- Clamps a ring-shaped mains choke onto its base with one central M4 screw. 20,000 are needed a year.
- Datum: the choke's axis, at the core's top face.
- Core: 40 bore, 60 outside. Press it down with about 50 N in all; the screw can pull far harder, and the core must not feel that.
- Base: a hub about 10 across ends 0.2 below the datum. From it three walls, about 1.6 thick at the top, run out to radius 19.8 at 30, 150 and 270°.
- Windings: three, at mains voltage. They fill radius 16 to 34 and rise 5.5 above the core, leaving gaps of 35° centred on those walls.
- It must not turn into the windings while the screw is tightened.
- Surroundings: warm air inside a motor drive's housing.

Three gaps between live windings are the only way to the core, so the clamp is a three-armed star of insulating material. It is injection moulded in flame-retardant PBT with glass fibre, which gives the arms their spring.

- **Arms:** they reach radius 29, so they bear on the core from 20 outward. At 7 wide they pass the windings' inner corners with 16 x sin 17.5° - 3.5 = 1.3 to spare.
- **Thickness:** 3. The screw draws the middle down 0.2 until it meets the base's hub, and the bent arms press the core. Each arm bends between the hub's edge, 4.8 from the axis, and the core's at 20. With I = 7 x 3³ / 12 = 15.75 and 10,000 N/mm² for cold PBT with glass, it presses with 3 x 10,000 x 15.75 x 0.2 / 15.2³ = 27 N, so I estimate about 80 N in all when new and cold. Warm, the plastic can be half as stiff, which leaves about 40 N, and less as it creeps: either side of the 50 asked. This is still to be tested, with the lowest and highest cores too, as each 0.1 of core height changes the cold force by about 40 N and a core 0.2 low isn't pressed at all. Any further screw force goes into the hub.
- **Pips:** three pairs, 2 thick and 2 long, straddle the base's walls with about 0.2 on each side. They stop the star from following the screw.
- **Centre:** a 16 hub with a 4.5 hole for the M4 screw.

CAD program (CadQuery, mm):

```python
"""Choke spider. The screw draws it 0.2 down onto the base's hub, so that its arms press the core onto the base, with about 80 N when new and cold; pips astride the base's walls keep it from turning."""

import cadquery as cq

THIN = 2
DRAFT = 0.5
CORNER_R = 2
M4_HOLE = 4.5
CHOKE_PHASES = (90, 210, 330)
SPIDER_T, SPIDER_ARM, SPIDER_HUB, SPIDER_PIP_R = 3, (29, 7), 16, 11

long, wide = SPIDER_ARM
plan = (
    cq.Sketch()
    .circle(SPIDER_HUB / 2)
    .parray(long / 2, 0, 360, len(CHOKE_PHASES))
    .rect(long, wide)
    .reset()
    .clean()
    .vertices()
    .fillet(CORNER_R)
    .reset()
)
part = (
    cq.Workplane("XY")
    .transformed(rotate=(0, 0, CHOKE_PHASES[0] + 180))
    .placeSketch(plan)
    .extrude(SPIDER_T, taper=DRAFT)
)

for phase in CHOKE_PHASES:
    pips = (
        cq.Workplane("XY")
        .transformed(rotate=(0, 0, phase + 180))
        .pushPoints([(SPIDER_PIP_R, -THIN), (SPIDER_PIP_R, THIN)])
        .circle(THIN / 2)
        .extrude(-THIN, taper=DRAFT)
    )
    part = part.union(pips)

result = part.cut(cq.Workplane("XY").circle(M4_HOLE / 2).extrude(SPIDER_T))
```
